- Cross bar between the two rear legs of a spraying drone. It carries both pumps.
- Datum: the bar's middle, on the line of its leg bolts.
- Legs: 28 mm round tubes whose axes cross that line at ±204.2 mm. The bar lies against their inner side, with one M6 bolt through each.
- Pumps: axes at ±52 mm. The housings stand on the legs' side of the bar, the 45 mm gear motors on the other.
- Each motor has a 22 mm pilot, 4.5 mm high, which must also centre the housing, and four M4 threads on a 35 mm circle, at 45° to the bar.
- Loads: 5 N m peak from each pump; about 105 N of pull as the legs spread under a full craft.
- Pesticide, mud, wash jets.
- 10,000 a year.

The bar needs a flat face for the pumps, stiffness between the legs, and room for two motors behind. An extruded channel gives all three, and 10,000 a year need only sawing and drilling in a jig.

The section is 60 x 24 mm with 2 mm walls and a bead along each flange. Its back lies on the legs. The motors stand between its flanges, with 2 mm to spare on each side, as the beads leave 49 mm. The 2 mm web uses little of the pilot's height and leaves 2.5 mm to centre the housing.

Holes are 22.2 mm for the pilots, 4.5 mm for the M4 screws and 6.6 mm for the leg bolts. A pump's 5 N m on four screws at 17.5 mm radius is 71 N each. The bar runs 12 mm past each leg bolt and is 432 mm long. It is 6063-T6, anodised against the chemicals.

CAD program (CadQuery, mm):

```python
"""Rear bar."""

import math
import cadquery as cq

M4_CLEAR = 4.5
M6_CLEAR = 6.6
CHANNEL_H, CHANNEL_W, CHANNEL_WEB, BEAD_W, BEAD_T = 60, 24, 2, 8, 5.5  # a bead along each flange could take threads; this bar has none
SCREW_LINE = CHANNEL_W / 2  # from a channel's back
LEG_D = 28
HIP = (260, 155, 458)
FOOT_Y = 250
TOE_X = 360
REAR_BAR_Z = 228
BAR_OVERHANG = 12
PUMP_Y = 52
GEAR_PILOT_D = 22
GEAR_BOLT_CIRCLE = 35


def polar(radius, angle):
    return radius * math.cos(math.radians(angle)), radius * math.sin(math.radians(angle))


def bolt_circle(d, count=4, start=45):
    return [polar(d / 2, start + k * 360 / count) for k in range(count)]


def both_sides(half):
    """A closed outline from its half on the side of +Y."""
    return [*half, *((x, -y) for x, y in reversed(half) if y)]


FLANGE_SECTION = [(0, 0), (CHANNEL_W, 0), (CHANNEL_W, CHANNEL_WEB), (SCREW_LINE + BEAD_W / 2, CHANNEL_WEB), (SCREW_LINE + BEAD_W / 2, BEAD_T),
                  (SCREW_LINE - BEAD_W / 2, BEAD_T), (SCREW_LINE - BEAD_W / 2, CHANNEL_WEB), (CHANNEL_WEB, CHANNEL_WEB)]
CHANNEL_SECTION = both_sides([(y, CHANNEL_H / 2 - down) for y, down in FLANGE_SECTION])
WEB_FACE = cq.Workplane("XZ")  # a channel lies along X with its back on y = 0 and its flanges toward +Y


def upright(z):
    """The middle of a leg's outer upright at a height."""
    toe, hip = cq.Vector(TOE_X, FOOT_Y, LEG_D / 2), cq.Vector(*HIP)
    return toe + (hip - toe) * ((z - toe.z) / (hip.z - toe.z))


REAR_BAR_Y = upright(REAR_BAR_Z).y
GEAR_BOLTS = bolt_circle(GEAR_BOLT_CIRCLE)
REAR_BAR_HOLES = [([(REAR_BAR_Y, 0), (-REAR_BAR_Y, 0)], M6_CLEAR), ([(PUMP_Y, 0), (-PUMP_Y, 0)], GEAR_PILOT_D + 0.2), ([(s * PUMP_Y + x, y) for s in (1, -1) for x, y in GEAR_BOLTS], M4_CLEAR)]

part = cq.Workplane("YZ").polyline(CHANNEL_SECTION).close().extrude(REAR_BAR_Y + BAR_OVERHANG, both=True)
for places, d in REAR_BAR_HOLES:
    part = part.copyWorkplane(WEB_FACE).pushPoints(places).hole(d)

result = part
```
